- The moving seal of a dispense valve for 2.38% TMAH or water, at up to 2 bar. It must shut by itself when the actuator lets go.
- Datum: the sharp edge where a 4 mm orifice leaves an 8.8 mm bore in a polypropylene block; plus is toward the actuator.
- A 4 mm inlet enters the bore from the side, its axis at -3.
- A 2.5 mm steel pin comes through the orifice. Its tip rests at 1.7 and moves to -0.3. The first 0.8 mm must be idle, as this travel sucks liquid back from the nozzle.
- A plug closes the bore at -18.5. On it stands a spring, 5.8 mm inside and 7 outside, which gives about 5 N at 9 mm length.
- Each machine has four valves: 600 pieces a year.

PTFE stands both liquids and is soft enough to seal on a plain edge, so no O-ring is needed. A 90° cone meets the orifice's edge. Shut, it is pressed on by the spring's 5 N and by the liquid's 0.2 × 12.6 = 2.5 N, so it closes without help.

The cone ends in a flat at 0.9 mm. The pin rests at 1.7, which leaves the 0.8 mm of idle travel; the other 1.2 mm lift the poppet.

Below the cone, a 6 mm neck runs from -1 to -5, just as long as the inlet is wide, so liquid reaches the seat from all round. Then comes an 8.6 mm guide with 0.1 mm of play on each side. Two flats, 6.2 mm apart, let liquid in and out of the spring's room as the poppet moves.

A 5 mm tail keeps the spring central. It ends 1.5 mm from the plug, so it never touches at 1.2 mm lift.

The model, in FreeCAD:

```python
"""Poppet. Its cone meets the orifice's edge on z = 0. Liquid passes the two flats; the tail guides the spring."""

import FreeCAD as App
import Part
from FreeCAD import Vector

MANIFOLD = (150, 40, 48)
DIAPHRAGM_Z = -2.8
ORIFICE_D = 4
ORIFICE_Z = -21
SUCK_BACK = 0.8
BUTTON_H = 3.5
PUSH_PIN, PUSH_PIN_SEAT = (2.5, 16), (2.48, 3)  # the poppet keeps the pin in its seat
PUSH_PIN_Z = DIAPHRAGM_Z - BUTTON_H + PUSH_PIN_SEAT[1] - PUSH_PIN[1]
POPPET_D, POPPET_FLATS, POPPET_NECK, POPPET_L, POPPET_TAIL_D, POPPET_LIFT = 8.6, 6.2, (6, 5), 9.5, 5, 1.5  # lengths from the seat
PIPE_PLUG = (8.5, 19, 6, 17)
PIPE_PLUG_Z = PIPE_PLUG[0] - MANIFOLD[2]


def turned(*corners):
    """Half a section about z, through corners (diameter, z)."""
    points = [Vector(0, d / 2, z) for d, z in corners]
    return Part.Face(Part.makePolygon(points + points[:1]))


(neck, skirt), tip, tail = POPPET_NECK, PUSH_PIN_Z - SUCK_BACK - ORIFICE_Z, PIPE_PLUG_Z + POPPET_LIFT - ORIFICE_Z
section = turned((0, tail), (POPPET_TAIL_D - 1, tail), (POPPET_TAIL_D, tail + 0.5), (POPPET_TAIL_D, -POPPET_L), (POPPET_D, -POPPET_L), (POPPET_D, -skirt),
                 (neck, -skirt), (neck, (ORIFICE_D - neck) / 2), (ORIFICE_D - 2 * tip, tip), (0, tip))
poppet = section.revolve(Vector(0, 0, 0), Vector(0, 0, 1), 360)
flats = Part.makeBox(2 * POPPET_D, POPPET_FLATS, MANIFOLD[2], Vector(-POPPET_D, -POPPET_FLATS / 2, -MANIFOLD[2] / 2))
poppet = poppet.common(flats)

result = poppet
Part.show(result)
```
